- Eight of these carry a drone's spray tank under its frame plate. The tank's wall must not be pierced.
- Datum: the flat floor of a round dish in the tank's top, about 28 mm across. The tank is HDPE with a 2.5 mm wall.
- The frame plate's underside lies 9 mm above the datum, with a 7.5 mm hole for an M5 screw from above.
- The screw enters a brass insert, 10 mm across and 8.5 mm long, with a flange 15 x 1.5 mm at its lower end. The insert's upper end must bear on the plate.
- Load: a full tank of 11 kg in a landing at twice its weight, 27 N each; allow double for uneven sharing.
- Crop chemicals, sun.
- Yearly need: 1,600.

With no hole allowed in the tank, the boss has to be welded on, and only HDPE welds soundly to HDPE. A round part can be spun on, so I turn it from rod.

It is turned 9.5 mm high, and stands 9 mm high once welded. The base is 24 mm across and fits the dish's floor. The upper part narrows to 18 mm.

The insert goes in from the weld face before welding. A 15.25 mm counterbore, 2.5 mm deep as turned, takes its flange, and the 9.9 mm bore above grips its body. The tank then hangs on the flange, not on the knurl: 54 N over 98 mm² is 0.55 MPa, low enough for HDPE under lasting load. The insert's end comes level with the boss's top, so the screw clamps brass against the plate and does not squeeze the plastic.

Spinning melts away about 0.5 mm, so the boss has that much stock at the weld face. Turned only 9 mm high, with the counterbore 2 mm deep, it would end 8.5 mm high, and the flange, with 2 - 1.5 = 0.5 mm to spare, would come down to rub on the tank's wall. The jig stops the boss's top 9 mm above the dish's floor, which leaves the flange 2.5 - 0.5 - 1.5 = 0.5 mm clear of the wall.

The model, in build123d:

```python
"""Tank boss. Spun onto the tank's top in a jig, with its insert in it: the tank hangs on the insert's flange, and its wall stays closed."""

from build123d import *

ARM_Z = 325
PLATE_T, PLATE_GAP = 3, 40
FLOOR_Z = ARM_Z - PLATE_GAP / 2
BELLY_Z = FLOOR_Z - PLATE_T
TANK_TOP = 298
DISH_Z = TANK_TOP - 5
INSERT_D, INSERT_L, INSERT_FLANGE = 10, 8.5, (15, 1.5)  # its end is wider than the plate's hole, so the screw clamps metal on metal
BOSS_H = BELLY_Z - DISH_Z  # as welded
BOSS_WELD = 0.5  # stock below z = 0 that melts away as the boss is spun on
BOSS_OUT = [(8.5, BOSS_H), (9, BOSS_H - 0.5), (9, 6), (12, 3), (12, -BOSS_WELD)]
BOSS_RECESS, BOSS_BORE, BOSS_SHOULDER = INSERT_FLANGE[0] + 0.25, INSERT_D - 0.1, BOSS_H - INSERT_L + INSERT_FLANGE[1]
BOSS_IN = [(BOSS_RECESS / 2, -BOSS_WELD), (BOSS_RECESS / 2, BOSS_SHOULDER), (BOSS_BORE / 2, BOSS_SHOULDER), (BOSS_BORE / 2, BOSS_H)]


def half_section(points, axis=Axis.Z):
    """The closed half section of a round piece, ready to revolve about Z or X."""
    plane = Plane.XZ if axis == Axis.Z else Plane((0, 0, 0), x_dir=(0, 1, 0), z_dir=(0, 0, -1))
    with BuildSketch(plane) as sketch:
        with BuildLine():
            for a, b in zip(points, [*points[1:], points[0][:2]]):
                if len(b) == 3:
                    RadiusArc(a[:2], b[:2], b[2])
                else:
                    Line(a[:2], b)
        make_face()
    return sketch.sketch


with BuildPart() as part:
    revolve(half_section([*BOSS_OUT, *BOSS_IN]), Axis.Z)

result = part.part
```
